Pressing this button stops a robotic mower, and so does lifting the mower by it, because it is also the carrying grip. It must be easy to see, and it lives outdoors.

Datum: its hinge axis on the centreline; x rearward, z up.
- Two upright cheeks at y ±43, 3.3 to 3.8 mm thick, hold 4 mm hinge pins. Slots in them at x 54, z −24.5 take 4 mm pins fixed in the button and allow 8° each way.
- A 9 mm spring lies at x 3 to 19, z −38, in a pocket with a 3.2 mm slot. The button must press on either end.
- Two 8 × 3 mm magnets, undersides at x 13, y ±18, z −43.6, face sensors under a cover, whose top lies at z −46.5.
- A sill lies at z −50.5; fingers need 30 mm above it.
- The console ends at x −7. The hood's opening is 75 mm each side from x 24 back, 57 mm at x −4, and shifts 5 mm.
- Load: 310 N upward at x 70.
- 20,000 a year.

The load settles the inside. 310 N at 70 mm, held by pins 59 mm from the hinge, gives 366 N on two pins. So each cheek gets a fork, one rib on either side, and four ribs share the force. They are 1.6 mm thick at the pins: 366 / 4 / (4 × 1.6) = 14 MPa, well within ASA, which also keeps its red in the sun.

The crown is a 3 mm shell, 138 mm wide at its foot, so it clears the opening when the hood shifts. All of it lies behind the hinge, so a press anywhere on it turns it the same way. Two cross ribs stiffen it between the forks.

Two prongs reach down to the spring's ends, so one spring centres both directions. Hollow stems carry the magnets. All of this draws downward from one mould; only the fork holes need slides. The edge between the cheeks stays high to leave the fingers 31 mm.

CAD program (CadQuery, mm):

```python
"""Stop button, drawn in the mower's axes: x to the tail, y to its right, z up from the lawn.

The brief's datum, the hinge axis on the centreline, lies here at x 42, y 0, z 232.5.
"""

import math
import cadquery as cq

WALL = 3.0
RIB_COVE = 0.8
SMALL_MAGNET = (8, 3)
GLUE_GAP = 0.15
COVER_WALL = 2.5
COVER_Z = 186
CONSOLE_Z = 238
STOP = [(38, 42, 20), (60, 70, 22), (127, 70, 24)]  # at its foot
STOP_FOOT = 210
STOP_EDGE = [(20, CONSOLE_Z), (49, CONSOLE_Z), (53, 229), (95, 215), (122, 213), (140, 213)]
STOP_CROWN = (60, 251.5, 200)
STOP_WINDOW = (77, 104, 45, 60)  # the sunk field on its right shoulder
STOP_PIVOT = (42, 232.5)  # ahead of the whole crown
STOP_LIMIT = (96, 208)  # pins in slots of the handle's cheeks end its swing and carry the mower
STOP_PIN_D = 4
STOP_NOSE = 37
FORK_HALF, FORK_T = 3.2, 2.4  # the ribs each side of a cheek
STOP_RIBS = [(70, 230), (96, 235)]  # x and lower edge
STOP_MAGNET = (55, 18, COVER_Z + 2.9)  # swings 6 mm off its sensor, which then feels 17 mT or less instead of 55
SPRING_L = 16
SPRING_AT = (45, 194.5)  # its front end; it lies in a pocket of the cover and between two prongs of the button
PRONG_T = 3
CHEEK_Y = 43


def both(points):
    """Places on the right side, each followed by its twin on the left."""
    return [(p[0], side * p[1], *p[2:]) for p in points for side in (1, -1)]


def whole(half):
    """A closed outline from its right half, which runs from nose to tail."""
    return [*half, *((p[0], -p[1], *p[2:]) for p in reversed(half) if p[1])]


def oblong(x0, x1, y0, y1, r):
    return [(x0, y0, r), (x0, y1, r), (x1, y1, r), (x1, y0, r)]


def contour(corners, z=0.0, grow=0.0):
    """A closed wire through corners (x, y, radius) at height z, grown outward."""
    spots = [cq.Vector(c[0], c[1], z) for c in corners]
    hand = math.copysign(1, sum(a.cross(b).z for a, b in zip(spots, spots[1:] + spots[:1])))
    arcs = []
    for k, spot in enumerate(spots):
        come = (spot - spots[k - 1]).normalized()
        go = (spots[(k + 1) % len(spots)] - spot).normalized()
        turn = math.atan2(come.cross(go).z, come.dot(go))
        if abs(turn) < 1e-9:
            continue
        inward = (go - come).normalized()
        convex = math.copysign(1, turn * hand)
        tip = spot - inward * (convex * grow / math.cos(turn / 2))
        if len(corners[k]) < 3 or not corners[k][2]:
            arcs.append((tip,))
            continue
        r = max(corners[k][2] + convex * grow, 0.3)
        leg = r * abs(math.tan(turn / 2))
        arcs.append((tip - come * leg, tip + inward * (r / math.cos(turn / 2) - r), tip + go * leg))
    edges = []
    for before, arc in zip(arcs[-1:] + arcs, arcs):
        edges.append(cq.Edge.makeLine(before[-1], arc[0]))
        if len(arc) > 1:
            edges.append(cq.Edge.makeThreePointArc(*arc))
    return cq.Wire.assembleEdges(edges)


def stack(corners, *levels):
    """An outline carried through levels (z, grow): drafted walls and chamfers."""
    return cq.Workplane(obj=cq.Solid.makeLoft([contour(corners, z, grow) for z, grow in levels], True))


def drafted(corners, z0, z1, grow=0.0, draft=1.0):
    """An outline extruded from z0 to z1, where it is smaller by the draft."""
    return stack(corners, (z0, grow), (z1, grow - abs(z1 - z0) * math.tan(math.radians(draft))))


def magnet_stem(at, length, magnet=SMALL_MAGNET):
    """A hollow stem from its free end up to its root, with a shouldered seat for a magnet."""
    d, high = magnet
    outer, seat, core = d / 2 + 1.8, (d + GLUE_GAP) / 2, d / 2 - 0.4
    widen, narrow = math.tan(math.radians(0.55)), math.tan(math.radians(0.5))
    profile = [
        (outer, 0),
        (outer + length * widen, length),
        (core - length * narrow, length),
        (core - high * narrow, high),
        (seat, high),
        (seat, 0.3),
        (seat + 0.3, 0),
    ]
    return cq.Workplane("XZ", origin=at).polyline(profile).close().revolve(360, (0, 0, 0), (0, 1, 0))


def rib(a, b, z0, z1, thick=2.0, draft=0.5):
    """A rib from a to b in plan, that thick at z0."""
    side = cq.Vector(b[1] - a[1], a[0] - b[0]).normalized() * (thick / 2)
    corners = [(p[0] + side.x * k, p[1] + side.y * k) for p, k in ((a, 1), (b, 1), (b, -1), (a, -1))]
    return drafted(corners, z0, z1, draft=draft)


def across(corners, y0=-300.0, y1=300.0):
    """A side view (x, z, radius) extruded from y0 to y1."""
    outline = contour(corners, -y0).rotate(cq.Vector(0, 0, 0), cq.Vector(1, 0, 0), 90)
    return cq.Workplane(obj=cq.Solid.extrudeLinear(outline, [], cq.Vector(0, y1 - y0, 0)))


def under(line, floor):
    """All that lies under a line of the side view."""
    return across([*line, (line[-1][0], floor), (line[0][0], floor)])


def inside_corners(core, longer=0.0):
    """The edges of a core that form a sharp hollow in the piece."""
    corners = []
    for edge in core.Edges():
        if edge.Length() <= longer:
            continue
        faces = edge.ancestors(core, "Face").Faces()
        if len(faces) != 2:
            continue
        middle = edge.positionAt(0.5)
        a, b = (face.normalAt(middle) for face in faces)
        # beside a ridge this point lies in the open, beside a hollow in the material
        if a.getAngle(b) > math.radians(30) and not core.isInside(middle + (a - b) * 0.05):
            corners.append(edge)
    return corners


def cheek_holes(at, d):
    return cq.Workplane().newObject([
        cq.Solid.makeCylinder(d / 2, 60, cq.Vector(at[0], side * (CHEEK_Y - 5), at[1]), cq.Vector(0, side, 0))
        for side in (1, -1)
    ])


def fork_holes():
    """The forks turn on the pivot pins and grip the limit pins."""
    return cheek_holes(STOP_PIVOT, STOP_PIN_D + 0.3).add(cheek_holes(STOP_LIMIT, STOP_PIN_D))


def stop_body(wall):
    x, z, r = STOP_CROWN
    barrel = cq.Workplane("XZ", origin=(x, 100, z - r)).circle(r - wall).extrude(200)
    return (
        drafted(whole(STOP), STOP_FOOT - bool(wall), z + 1, -wall, 12)
        .intersect(barrel)
        .faces(">Z")
        .edges()
        .fillet(10.5 - wall)
    )


def stop_ribs():
    """A fork round each of the handle's cheeks, the prongs on the spring, the ribs that stiffen the crown between them, and the tongue that hides them."""
    (px, pz), (lx, lz), (sx, sz) = STOP_PIVOT, STOP_LIMIT, SPRING_AT
    top, rear, end = STOP_CROWN[1] + 1, STOP[-1][0], sx + SPRING_L
    nose = [(STOP_NOSE, top), (STOP_NOSE + 0.2, CONSOLE_Z)]
    fork = [
        *nose,
        (STOP_NOSE + 0.4, pz - 4.6, 4.6),
        (px + 20, pz - 9),
        (lx - 3, lz - 6, 5),
        (lx + 5.5, lz - 6, 5),
        (lx + 10, 231, 6),
        (rear, 231),
        (rear, top),
    ]
    prongs = [
        *nose,
        (sx - 6, sz - 4.5),
        (sx - 1, sz - 4.5),
        (sx - 0.02, sz - 2.5),
        (sx + 0.1, sz + 8, 1),
        (end - 0.1, sz + 8, 1),
        (end + 0.02, sz - 2.5),
        (end + 1, sz - 4.5),
        (end + 5, sz - 4.5),
        (end + 9, 225, 14),
        (rear - 12, 234),
        (rear, 226),
        (rear, top),
    ]
    forks = [
        across(fork, y - 2, y + 2).intersect(rib((30, y), (rear + 2, y), top, lz - 7, FORK_T))
        for y in (side * CHEEK_Y + step for side in (1, -1) for step in (FORK_HALF, -FORK_HALF))
    ]
    cross = [rib((x, FORK_HALF - CHEEK_Y), (x, CHEEK_Y - FORK_HALF), top, z, 2) for x, z in STOP_RIBS]
    spring = across(prongs, -2, 2).intersect(rib((30, 0), (rear + 2, 0), top, COVER_Z, PRONG_T + 0.2))
    tongue = drafted(oblong(STOP_NOSE, px + 4.5, -20, 20, 1), CONSOLE_Z, CONSOLE_Z - COVER_WALL)
    return cq.Workplane().newObject([piece.val() for piece in (*forks, *cross, spring, tongue)])


def stop_room():
    ribs = stop_ribs()
    room = stop_body(WALL).cut(ribs)
    coves = [
        edge
        for edge in inside_corners(room.val(), 5)
        if STOP_FOOT + 5 <= edge.positionAt(0.5).z <= STOP_CROWN[1]
    ]
    room = room.newObject(coves).fillet(RIB_COVE)
    room = room.union(under(STOP_EDGE, COVER_Z).cut(ribs))
    for foot in both([STOP_MAGNET]):
        room = room.cut(magnet_stem(foot, STOP_CROWN[1] - foot[2]))
    return room


# stock for what hangs under it
stock = under(STOP_EDGE, COVER_Z).intersect(drafted(oblong(30, 130, -52, 52, 0), COVER_Z + 1, CONSOLE_Z + 1))
window = drafted(oblong(*STOP_WINDOW, 4), STOP_CROWN[1] + 1, CONSOLE_Z, draft=3).cut(stop_body(0.7))

button = stop_body(0).union(stock).cut(stop_room()).cut(window).cut(fork_holes())

result = button
```
